Two 18650 cells power a classroom robot car, and they need a closed housing on its deck, 10,000 a year, that takes cells 18.4 mm across and 65 to 68 mm long, side by side with their axes 19 mm apart. Each cell end meets a sprung or plain contact 12 mm wide and 0.5 mm thick with a 1.2 mm pip toward the cell and small barbs on its edges, the two at the front joined by a bridge that starts 12 mm above their feet, one spring per cell, 11 mm long when free and 6 mm when fitted to the longest cell; the housing also holds a 12.7 x 6.6 x 6.4 mm slide switch and an 11.4 x 3 x 12 mm fuse, lets two 1.5 mm leads out at the rear, and takes a lid that opens without tools. Measured from the middle of its front edge, two M3 countersunk screws go into the deck 7 and 64 mm back, a servo hangs 1.4 mm in front, and a circuit board passes 30 mm above the deck.

Clips, guides and pockets in one piece call for injection-moulded ABS, with walls of 1.4 mm and 0.6 degrees of draft. The box is 41.4 mm wide, 89 mm long and 21.5 mm high at its front wall.

- **Cells:** the contacts stand far enough apart for 68 mm cells. A 65 mm cell still presses its spring by 2 mm.
- **Contacts:** they slide down between angle guides with a 0.65 mm gap, and their barbs bite there.
- **Rear bay:** a partition leaves 8.6 mm for fuse and switch. Ledges carry the switch, and two clips hook 0.5 mm over its ends.
- **Screws:** their heads sink into 3 mm bosses in the valley between the round cells, so they never touch a cell.
- **Lid:** a window in the front wall takes a tongue, and a 0.7 mm catch on the rear wall takes a latch. The leads leave through a notch beside it.
- **Polarity:** the cells lie head to tail and make contact either way round. Both reversed would put 7.4 V backwards on the car's electronics. So the floor under each cell has a + and a −, 5 mm across and sunk 0.3 mm, with the − toward the spring. They lie 18 and 61 mm back, because a free spring hides the floor up to 13 mm from the front edge, or from 66 mm on at the rear. The marks show the right way round but don't stop a reversed cell.

The model, in FreeCAD:

```python
"""Battery box."""

import math
import FreeCAD as App
import Part
from FreeCAD import Vector

DRAFT = 0.6
LEAN = math.tan(math.radians(DRAFT))
SHUT_OFF = 3  # draft of the edges along which a mould's halves shut on each other
SHUT_LEAN = math.tan(math.radians(SHUT_OFF))
M3_HOLE = 3.2
END_PLAY = 0.2
BOX_W, BOX_L, BOX_H, BOX_WALL, BOX_FLOOR = 41.4, 89, 21.5, 1.4, 1.3
BOX_RIM = BOX_H - BOX_WALL
WINDOW_W, WINDOW_Z = 11, (17.4, 19.9)
CELL_D, CELL_L, CELL_X = 18.4, 68, 9.5  # 18650 with its protection circuit and button top; a bare one of 65 also makes contact
CELL_Z = BOX_FLOOR + CELL_D / 2
PLATE_T = 0.5
PLATE_W = 12
SPRING_L = 6
PIP_H = 1.2
GUIDE_GAP, GUIDE_PLAY, GUIDE_T, GUIDE_LIP, GUIDE_LAP, GUIDE_H = PLATE_T + 0.15, 0.1, 1.2, 0.8, 1, 13
FRONT_SEAT = BOX_WALL + LEAN * (BOX_RIM - CELL_Z)  # the contacts lean with the walls that they lie on
REAR_SEAT = FRONT_SEAT + 2 * PLATE_T + PIP_H + SPRING_L + CELL_L
BAY_Y, PARTITION_H = REAR_SEAT - LEAN * (CELL_Z - BOX_FLOOR) + BOX_WALL, 16
BOX_SCREWS, BOX_BOSS_H, BOX_SCREW_Z, SUNK_HEAD = [(0, 7), (0, 64)], 3, 2, 6.72
SWITCH_AT = (-CELL_X, (BAY_Y + BOX_L - BOX_WALL) / 2)
SWITCH_SIZE = (12.7, 6.6, 6.4)
SWITCH_Z = 18.7
SWITCH_PLAY = 0.1
CLIP_W = 1.6
CLIP_T = 1.5
CLIP_HOOK = 0.5
LEDGE_Y, LEDGE_L = 2.5, 2.3
LATCH_X = 9
CATCH_W = 7
CATCH_OUT = 0.7
CATCH_Z = 18.8
LEAD_NOTCH_X, LEAD_NOTCH = 1, (3.6, 2.4)
MARK_L, MARK_W, MARK_DEPTH, MARK_Y = 5, 1, 0.3, (18, 61)  # polarity marks, in sight between the free springs


def wedge(low, high):
    """A block between two level rectangles, each (z, x from, x to, y from, y to)."""
    z1, x1, x2, y1, y2 = low
    z2, x3, x4, y3, y4 = high
    block = Part.makeWedge(x1, z1, -y2, -y4, x3, x2, z2, -y1, -y3, x4)
    return block.rotated(Vector(0, 0, 0), Vector(1, 0, 0), 90)


def rounded_rectangle(width, length, radius, z):
    """The outline of the box at one height."""
    x, y = width / 2 - radius, length / 2 - radius
    arcs = []
    for i, (sx, sy) in enumerate(((1, 1), (-1, 1), (-1, -1), (1, -1))):
        circle = Part.Circle(Vector(sx * x, BOX_L / 2 + sy * y, z), Vector(0, 0, 1), radius)
        arcs.append(Part.ArcOfCircle(circle, i * math.pi / 2, (i + 1) * math.pi / 2))
    edges = []
    for i, arc in enumerate(arcs):
        edges.append(arc.toShape())
        edges.append(Part.LineSegment(arc.EndPoint, arcs[(i + 1) % 4].StartPoint).toShape())
    return Part.Wire(edges)


def box_room():
    """The cells' room and the switch's bay, with a partition between them and round corners"""
    room = rib((0, BOX_L / 2), (BOX_W - 2 * BOX_WALL, BOX_L - 2 * BOX_WALL), BOX_RIM, BOX_FLOOR)
    room = room.cut(rib((0, BAY_Y - BOX_WALL / 2), (BOX_W, BOX_WALL), BOX_FLOOR, PARTITION_H))
    return room.makeFillet(BOX_WALL / 2, [e for e in room.Edges if e.CenterOfMass.z < PARTITION_H - 1])


def rib(centre, size, foot, head, draft=DRAFT):
    """A wall or rib that stands between two heights and thins toward its free end."""
    (x, y), (width, length) = centre, size
    levels = []
    for z in (foot, head):
        inset = abs(z - foot) * math.tan(math.radians(draft))
        w, l = width / 2 - inset, length / 2 - inset
        levels.append((z, x - w, x + w, y - l, y + l))
    return wedge(*sorted(levels))


def contact_guide(x, side, wall, way):
    """An angle that takes one edge of a contact; it stands on the wall at y = wall and reaches along way."""
    edge, depth = PLATE_W / 2 + GUIDE_PLAY, GUIDE_GAP + GUIDE_LIP
    end, back = PLATE_W / 2 - GUIDE_LAP, edge + GUIDE_T
    wires = []
    for z, inset in ((BOX_FLOOR, 0.001), (GUIDE_H, LEAN * (GUIDE_H - BOX_FLOOR))):  # the inner corner is round and widens upward
        corners = [
            (edge + inset, GUIDE_GAP),
            (edge + inset, -0.5 + inset),
            (back - inset, -0.5 + inset),
            (back - inset, depth - inset),
            (end + inset, depth - inset),
            (end + inset, GUIDE_GAP + inset),
            (edge, GUIDE_GAP + inset),
        ]
        points = [Vector(x + side * u, wall + way * v, z) for u, v in corners]
        bend = inset * math.sqrt(0.5)
        middle = Vector(x + side * (edge + bend), wall + way * (GUIDE_GAP + bend), z)
        edges = [Part.LineSegment(a, b).toShape() for a, b in zip(points, points[1:])]
        edges.append(Part.Arc(points[-1], middle, points[0]).toShape())
        wires.append(Part.Wire(edges))
    return Part.makeLoft(wires, True, True)


def contact_seat(x, wall, way):
    """The square corner in which a contact's foot stands, between its guides"""
    return rib((x, wall + way * BOX_WALL / 2), (PLATE_W + GUIDE_T, BOX_WALL), BOX_FLOOR, BOX_FLOOR + BOX_WALL, -DRAFT)


def clip_wedge(side, *levels):
    """A block at one end of the switch, as wide as the clip, which tapers to its hook. Each level is (z, from, to), measured outward from the switch's middle."""
    sx, sy = SWITCH_AT
    sections = []
    for z, start, end in levels:
        x1, x2 = sorted((sx + side * start, sx + side * end))
        half = CLIP_W / 2 + SHUT_LEAN * (SWITCH_Z - z)
        sections.append((z, x1, x2, sy - half, sy + half))
    return wedge(*sections)


def clip_window(side):
    """The room under the hook of a switch clip, open through the floor."""
    head, face, width = SWITCH_Z + SWITCH_PLAY, SWITCH_SIZE[0] / 2 + SWITCH_PLAY, 1.8
    return clip_wedge(side, (0, face - width - SHUT_LEAN * head, face + LEAN * head), (head, face - width, face))


def switch_pocket():
    """Four ledges under the switch, stops on all its sides and a clip over each end. The leads leave by the open corner"""
    (sx, sy), (length, width, height) = SWITCH_AT, SWITCH_SIZE
    ledge, head = SWITCH_Z - height, BOX_RIM - END_PLAY
    hook, back, draft = length / 2 - CLIP_HOOK, length / 2 + SWITCH_PLAY + CLIP_T, LEAN * (head - BOX_FLOOR)
    ledges = []
    for x, side, size in ((-length / 2, -1, 2.4), (-length / 2, 1, 2.4), (length / 2, 1, 2.4), (2, -1, 1.3)):
        ledges.append(rib((sx + x, sy + side * (LEDGE_Y + LEDGE_L / 2)), (size, LEDGE_L), BOX_FLOOR, PARTITION_H - 0.5))
    pocket = ledges[0].fuse(ledges[1:])
    pocket = pocket.cut(rib(SWITCH_AT, (length + 2 * SWITCH_PLAY, width + 2 * SWITCH_PLAY), ledge, ledge + height, -DRAFT))
    pocket = pocket.fuse([clip_wedge(side, (BOX_FLOOR, hook - draft, back + draft), (head, hook, back)) for side in (1, -1)])
    # lead-in of the hooks
    return pocket.cut(rib(SWITCH_AT, (length - 2 * CLIP_HOOK - 0.2, width), head - 0.8, head + 0.2, -45))


sag = LEAN * (CELL_Z - BOX_FLOOR)
contacts = [(x, seat + way * sag, way) for seat, way in ((FRONT_SEAT, 1), (REAR_SEAT, -1)) for x in (-CELL_X, CELL_X)]

inset = LEAN * BOX_RIM
box = Part.makeLoft([
    rounded_rectangle(BOX_W, BOX_L, 0.8, BOX_RIM),
    rounded_rectangle(BOX_W - 2 * inset, BOX_L - 2 * inset, 0.8 - inset, 0),
], True, True)
box = box.makeFillet(0.6, [e for e in box.Edges if e.CenterOfMass.z < 0.01 and e.Length > 30])
box = box.cut(box_room())

# the front wall rises to the lid's top
front = Part.makeBox(BOX_W - 1.6, BOX_WALL, BOX_WALL, Vector(-(BOX_W - 1.6) / 2, 0, BOX_RIM))
front = front.makeFillet(1.2, [
    e for e in front.Edges
    if e.CenterOfMass.z > BOX_H - 0.01 and abs(e.CenterOfMass.x) > BOX_W / 2 - 0.81
])
box = box.fuse(front)

box = box.cut([contact_seat(*contact) for contact in contacts])
box = box.fuse([contact_guide(x, side, wall, way) for x, wall, way in contacts for side in (1, -1)])

# dividers between the cells
box = box.fuse([rib((0, y), (1.6, 5), BOX_FLOOR, 6) for y in (20, 48)])

for x, plus, minus in ((-CELL_X, *MARK_Y), (CELL_X, *MARK_Y[::-1])):  # a plus and a minus sunk under each cell, the minus toward its spring
    for y, size in ((minus, (MARK_L, MARK_W)), (plus, (MARK_L, MARK_W)), (plus, (MARK_W, MARK_L))):
        box = box.cut(rib((x, y), size, BOX_FLOOR + 1, BOX_FLOOR - MARK_DEPTH))

box = box.fuse(switch_pocket())
box = box.cut([clip_window(side) for side in (1, -1)])

# catch for the lid; a thumb on the wall under it lets go
profile = [(-0.5, 0), (CATCH_OUT, 0), (CATCH_OUT, 0.3), (0, BOX_RIM - CATCH_Z), (-0.5, BOX_RIM - CATCH_Z), (-0.5, 0)]
catch = Part.Face(Part.makePolygon([Vector(LATCH_X - CATCH_W / 2, BOX_L + y, CATCH_Z + z) for y, z in profile]))
box = box.fuse(catch.extrude(Vector(CATCH_W, 0, 0)))

for x, y in BOX_SCREWS:  # countersunk heads, sunk in bosses that keep the cells off them
    box = box.fuse(Part.makeCone(4.9, 3.9, BOX_BOSS_H - BOX_FLOOR, Vector(x, y, BOX_FLOOR)))
    sink = (SUNK_HEAD - M3_HOLE) / 2
    box = box.cut(Part.makeCylinder(M3_HOLE / 2, BOX_SCREW_Z, Vector(x, y, 0)))
    box = box.cut(Part.makeCone(M3_HOLE / 2, SUNK_HEAD / 2, sink, Vector(x, y, BOX_SCREW_Z - sink)))
    box = box.cut(Part.makeCylinder(SUNK_HEAD / 2, BOX_BOSS_H - BOX_SCREW_Z, Vector(x, y, BOX_SCREW_Z)))

window_l = 2 * FRONT_SEAT + 0.4
box = box.cut(Part.makeBox(WINDOW_W, window_l, WINDOW_Z[1] - WINDOW_Z[0], Vector(-WINDOW_W / 2, -window_l / 2, WINDOW_Z[0])))

# way out for the leads
box = box.cut(Part.makeBox(LEAD_NOTCH[0], 4, LEAD_NOTCH[1], Vector(LEAD_NOTCH_X - LEAD_NOTCH[0] / 2, BOX_L - 2, BOX_RIM - LEAD_NOTCH[1])))

result = box.removeSplitter()
Part.show(result)
```
